- Closes one end of a motor's magnet rotor and gives metal to drill away when the rotor is balanced. 8,000 a year.
- Datum: the end face of the steel core, which is 31 mm across its flats.
- Shaft seat: 20.04 mm, a press fit, with a straight knurl whose crests stand another 0.2 mm over. At one end of the rotor a shaft collar, 23 mm across, stops this part 6 mm from the datum.
- Magnets on the core end 0.25 mm short of the datum, with outer faces on a 37 mm circle. Their flux must not find a short way round through this part.
- A glass bandage, 0.3 mm thick, wound over the magnets needs 2.2 mm of support past the core, at the same diameter.
- The stator parts that surround it in its place have a 39.6 mm bore. The finished rotor goes in through the stator's core, whose bore is 38.6 mm.
- 3000 rpm.

Steel here would short the magnets, and aluminium gives less mass to drill out for balance. Brass is non-magnetic, heavy and quick to turn, so I part the rings off C360 bar.

The flange is 37 mm across, level with the magnets, and 2.5 mm thick. With a 0.3 mm broken edge, that leaves the 2.2 mm the bandage needs. With the bandage on it, it is 37.6 mm across. That clears the parts around it by 1 mm a side, and the bore of the stator's core by 0.5 mm a side as the rotor goes in.

A 26 mm hub brings the length to 6 mm, which reaches the collar and gives the press fit more length than the flange alone would. The bore is 20 H7 with 0.5 mm chamfers at both ends, so it starts straight on the shaft from either side.

The model, in FreeCAD:

```python
"""Rotor end ring."""

import FreeCAD as App
import Part
from FreeCAD import Vector

LEAD_IN = 0.5
EDGE_BREAK = 0.3
CORE_BORE_D = 20
MAGNET_D = 37
END_RING_T = 2.5
END_RING_HUB_D, END_RING_L = 26, 6


def half_section(points):
    """The face that a turned shape is revolved from, through points (diameter, z)."""
    corners = [Vector(d / 2, 0, z) for d, z in points]
    return Part.Face(Part.makePolygon(corners + corners[:1]))


c = EDGE_BREAK
ring = half_section([
    (CORE_BORE_D + 2 * LEAD_IN, 0), (MAGNET_D, 0), (MAGNET_D, END_RING_T - c), (MAGNET_D - 2 * c, END_RING_T), (END_RING_HUB_D, END_RING_T),
    (END_RING_HUB_D, END_RING_L - c), (END_RING_HUB_D - 2 * c, END_RING_L), (CORE_BORE_D + 2 * LEAD_IN, END_RING_L),
    (CORE_BORE_D, END_RING_L - LEAD_IN), (CORE_BORE_D, LEAD_IN)]).revolve(Vector(0, 0, 0), Vector(0, 0, 1), 360)

result = ring
Part.show(result)
```
